Design the upright socket through which a 5 litre laboratory flask receives its condenser or stirrer. Depths count down the axis from the mouth. The bore takes an ASTM E676 24/40 cone (24 mm at the mouth, 20 mm at 40 mm depth), which must stop on the taper alone. At 66 mm depth the part meets the flask's neck squarely, 60 mm outside and 52 mm inside, in a permanent, tight joint; the neck expands by 3.3 millionths per kelvin. A joint clip hooks under the rim and needs 30 to 38 mm across and a ledge of at least 1.5 mm. Held only by the clipped cone, the flask may hang upright with 60 N, or lie level with 35 N acting 202 mm below the mouth. It sees full vacuum, solvents and -80 to 250 °C. Yearly need: 2,000.

The level flask sets the wall. At the waist, about 40 mm down, 35 N × 0.162 m gives 5.7 N·m. With 28.3 mm outside and 20 mm inside, that is 3.4 MPa. The curve raises it to an estimated 6.5 MPa, to be tested against an allowance of about 7 MPa. So the socket wall is 4 mm, and an R8 waist leads into a 5 mm shoulder sloping at 38°.

Borosilicate glass 3.3 matches the neck's expansion and can be fused to it. The part starts as 60 × 4 mm tube, already the neck's size. It is necked down and tooled on the glass lathe, annealed, and its bore is ground while the piece is still loose.

Below the taper the bore stays at 20 mm for about 2 mm, then opens at R10, so the cone's tip hangs free and the grinding tool runs out. A 0.5 mm lead-in guides the cone. The rim is 35 mm across with a 1.9 mm ledge.

The model, in OpenSCAD:

```openscad
// Centre socket.

$fn = 192;

NECK_R = 60 / 2;
NECK_WALL = 4;  // a blown neck stays heavier than its sphere
MOUTH_R = 24 / 2;
GROUND_L = 40;
TAPER = 1 / 10;
LEAD_IN = 0.5;
RUN_OUT_R = 10;  // the bore curves away under the ground zone, so that a cone's tip hangs free
BEVEL_W = 1.5;  // tooled facet round the top of the bead
BEVEL_H = 2;
LEDGE = 1;  // drop of the bead's underside, where a size 24 joint clip hooks
BEAD_ROUND = 1;
CENTRE_WALL = 4;
CENTRE_BEAD_R = 35 / 2;
CENTRE_BEAD_H = 9;
WAIST_L = 44;
WAIST_BLEND = 8;
SHOULDER_SLOPE = 38;
SHOULDER_R = 18;
SHOULDER_WALL = 5;  // the glass gathers as it is necked down
SHOULDER_INNER_R = 12;
CENTRE_L = 66;  // to the fused seam in the wide neck
THROAT_R = MOUTH_R - GROUND_L * TAPER / 2;
WAIST_R = THROAT_R + CENTRE_WALL;
NECK_BORE_R = NECK_R - NECK_WALL;
ARC_STEPS = 16;

function bore_r(depth) = MOUTH_R - depth * TAPER / 2;

function shoulder_z(r, inset = 0) =
    -WAIST_L - (r - WAIST_R) * tan(SHOULDER_SLOPE) - inset / cos(SHOULDER_SLOPE);

// Corners are [r, z] when sharp, [r, z, radius] when rounded.
function bead(radius, height, wall) = [
    [radius - BEVEL_W, 0, BEAD_ROUND],
    [radius, -BEVEL_H, BEAD_ROUND],
    [radius, LEDGE - height, BEAD_ROUND],
    [bore_r(height) + wall, -height, BEAD_ROUND]
];

function reversed(list) = [for (i = [len(list) - 1 : -1 : 0]) list[i]];

function xy(corner) = [corner[0], corner[1]];

// Arc of radius r, tangent to both sides of corner p between its neighbours a and b
function fillet(a, p, b, r) =
    let (
        u = (a - p) / norm(a - p),
        v = (b - p) / norm(b - p),
        half = acos(u * v) / 2,
        centre = p + (u + v) / norm(u + v) * r / sin(half),
        start = p + u * r / tan(half) - centre,
        from = atan2(start[1], start[0]),
        sweep = (cross(u, v) < 0 ? 1 : -1) * (180 - 2 * half)
    )
    [for (i = [0 : ARC_STEPS])
        let (angle = from + sweep * i / ARC_STEPS)
        centre + r * [cos(angle), sin(angle)]];

function rounded(corners) =
    let (n = len(corners))
    [for (i = [0 : n - 1])
        each len(corners[i]) == 3
            ? fillet(xy(corners[(i + n - 1) % n]), xy(corners[i]), xy(corners[(i + 1) % n]), corners[i][2])
            : [corners[i]]];

LIP = [MOUTH_R + LEAD_IN, 0];
GROUND = [[bore_r(LEAD_IN), -LEAD_IN], [THROAT_R, -GROUND_L]];
CENTRE_OUTSIDE = [
    each bead(CENTRE_BEAD_R, CENTRE_BEAD_H, CENTRE_WALL),
    [WAIST_R, -WAIST_L, WAIST_BLEND],
    [NECK_R, shoulder_z(NECK_R), SHOULDER_R],
    [NECK_R, -CENTRE_L]
];
CENTRE_INSIDE = [
    [THROAT_R, shoulder_z(THROAT_R, SHOULDER_WALL), RUN_OUT_R],
    [NECK_BORE_R, shoulder_z(NECK_BORE_R, SHOULDER_WALL), SHOULDER_INNER_R],
    [NECK_BORE_R, -CENTRE_L]
];

corners = [LIP, each CENTRE_OUTSIDE, each reversed(CENTRE_INSIDE), each reversed(GROUND)];

rotate_extrude()
    polygon(rounded(corners));
```
